This carrier holds a delivery robot's running gear; its top is 86 mm above the floor. Positions are (x, y) in mm from its centre, y rearward.
- Front castors, M10: (±161, −162), up to 350 N each in a hard stop.
- Cabinet pillars, M8: (±170, −112), (±102, 182).
- Suspension posts, M6: (±103.8, 87 and 113).
- M4 threads: battery tray (±93, ±133 and ±166); scanner (±50, −180 and −144); camera (−127.5 and −82.5, −155).
- Bumper: mounts, M4, (±201.9, −150 and 125); switches, M12 × 1, (±201.9, −104).
- Floor sensors, 12: (±191, ±198).
- Passing through: wheels and rockers outside x ±115, y ±75; their leads at x ±92, y −62 to 0; rear castor mounts, 30 square, (±161, 162); battery leads, (48, 210).
- The bumper's inside is 440 by 450, corners 50 in front, 40 behind. It and its charge panel (x −64 to 58, back to y −213) move 6 any way.
- 120 a year.

Everything here bolts to one level, so a flat plate does the job without a bend. It is laser-cut S235, 4 mm thick, tapped in a jig and powder coated.

The thickness comes from the threads and the castors. An M4 screw gets nearly six turns. A castor's 350 N acts 50 mm from the nearest pillar; over a strip 80 mm wide that gives 17,500 / (80 × 4² / 6) = 82 MPa.

The outline is 428 by 438 mm with corners of 44 and 34. That leaves the bumper 6 mm all round before it meets the edge. A notch 13 mm deep in front frees the charge panel.

Each side is cut open from x 114 for the wheel and rocker, and from x 86 where the wheel's lead comes down. The rear castor mounts swing with their rockers, so each gets a window of 42 by 56. The battery's leads rise through a notch 36 mm wide in the rear edge.

CAD program (CadQuery, mm):

```python
"""Chassis."""

import math
import cadquery as cq

WIDTH, DEPTH, R_FRONT, R_REAR = 450, 460, 55, 45
SIDE, FRONT, REAR = WIDTH / 2, -DEPTH / 2, DEPTH / 2
DRAFT = 1  # degrees by which the bumper's walls lean inward as they rise
LEAN = math.tan(math.radians(DRAFT))
CLEAR = {3: 3.4, 4: 4.5, 5: 5.5, 6: 6.6, 8: 9, 10: 11}
SKIRT_Z = 30
BASE_WALL = 3.8
MOUNT_H = 20
MOUNT_YS = (-150, 125)
MOUNT_IN = 18
PLUNGER_Y = -104
PLUNGER_D = 12
CHASSIS_T, CHASSIS_IN, SHELF_Z, WELL_X, WING_Y, LEAD_WAY, PANEL_WAY = 4, 11, 86, 114, 84, (86, 24), (140, 13)
KEEL_Z = SHELF_Z - CHASSIS_T
PILLARS = [(s * x, y) for x, y in ((170, -112), (102, 182)) for s in (1, -1)]
CASTOR_X, CASTOR_YS, CASTOR_WAY = 161, (-162, 162), (42, 56)
PIVOT_Y = 100
PIVOT_PLAY = 0.2
SLEEVE_FLANGE_T = 1
CARRIER_X = 133
CARRIER_W = 36
PIVOT_POST, PIVOT_SCREW = (20, 40), 13
PIVOT_POST_X = CARRIER_X - CARRIER_W / 2 - SLEEVE_FLANGE_T - PIVOT_PLAY - PIVOT_POST[0] / 2
BATTERY = (160, 380, 51)
TERMINAL = (48, 36, 28)
PAD_GAP = 1.4
STRAP_SCREWS = [(x, y) for x in (-93, 93) for y in (-166, -133, 133, 166)]
HATCH_Y = BATTERY[1] / 2 + PAD_GAP
CLIFFS, CLIFF_D = [(x, y) for x in (-191, 191) for y in (-198, 198)], 12  # ahead of the castors and outside them
CAMERA_SCREWS = [(-22.5, 0), (22.5, 0)]
CAMERA_X = 105
CAMERA_FOOT_Y = -155
LIDAR_Y = -162
STAND_SCREWS = [(x, y) for x in (-50, 50) for y in (-18, 18)]


def both(points):
    """The points and their images on the left side."""
    return [(s * x, y) for x, y in points for s in (1, -1)]


def keel():
    """A workplane on the underside of the chassis."""
    return cq.Workplane("XY", origin=(0, 0, KEEL_Z))


def windows(points, width, depth, radius):
    """Rounded rectangular openings at the points."""
    return keel().pushPoints(points).rect(width, depth).extrude(CHASSIS_T).edges("|Z").fillet(radius)


def holes(points, diameter):
    """Round holes at the points."""
    return keel().pushPoints(points).circle(diameter / 2).extrude(CHASSIS_T)


def base_inset(z):
    return (z - SKIRT_Z) * LEAN


MOUNT_TOP = SHELF_Z + MOUNT_H
SHELL_BLOCK_X = SIDE - base_inset(MOUNT_TOP) - BASE_WALL
MOUNTS, PLUNGERS = (both([(SHELL_BLOCK_X - MOUNT_IN, y) for y in ys]) for ys in (MOUNT_YS, [PLUNGER_Y]))
STAND_TAPS = [(x, LIDAR_Y + y) for x, y in STAND_SCREWS]
CAMERA_TAPS = [(x - CAMERA_X, CAMERA_FOOT_Y) for x, _ in CAMERA_SCREWS]
CHASSIS_TAPS = STRAP_SCREWS + STAND_TAPS + CAMERA_TAPS
FRONT_CASTORS, REAR_CASTORS = (both([(CASTOR_X, y)]) for y in CASTOR_YS)
PIVOT_SCREWS = both([(PIVOT_POST_X, PIVOT_Y + s * PIVOT_SCREW) for s in (1, -1)])

chassis = (
    keel()
    .rect(WIDTH - 2 * CHASSIS_IN, DEPTH - 2 * CHASSIS_IN)
    .extrude(CHASSIS_T)
    .edges("|Z and <Y")
    .fillet(R_FRONT - CHASSIS_IN)
    .edges("|Z and >Y")
    .fillet(R_REAR - CHASSIS_IN)
)

# room for a drive wheel, its rocker and its lead
well = (
    keel()
    .polyline([(WIDTH, WING_Y), (WIDTH, -WING_Y), (LEAD_WAY[0], -WING_Y), LEAD_WAY, (WELL_X, LEAD_WAY[1]), (WELL_X, WING_Y)])
    .close()
    .extrude(CHASSIS_T)
    .edges("|Z")
    .edges("not (>X or >Y)")
    .fillet(10)
    .edges("|Z")
    .edges(">Y")
    .edges("<X")
    .fillet(4)
)
chassis = chassis.cut(well).cut(well.mirror("YZ"))

chassis = chassis.cut(windows(REAR_CASTORS, *CASTOR_WAY, 6))
# way for the battery's leads
chassis = chassis.cut(windows([(TERMINAL[0], REAR)], TERMINAL[1], 2 * (REAR - HATCH_Y - 4), 8))
# the charge panel moves with the bumper
chassis = chassis.cut(windows([(0, FRONT + CHASSIS_IN)], PANEL_WAY[0], 2 * PANEL_WAY[1], 6))

for points, diameter in ((FRONT_CASTORS, CLEAR[10]), (PILLARS, CLEAR[8]), (PIVOT_SCREWS, CLEAR[6]), (MOUNTS, CLEAR[4]), (CLIFFS, CLIFF_D + 0.5), (CHASSIS_TAPS, 4),
                         (PLUNGERS, PLUNGER_D)):
    chassis = chassis.cut(holes(points, diameter))

result = chassis
```
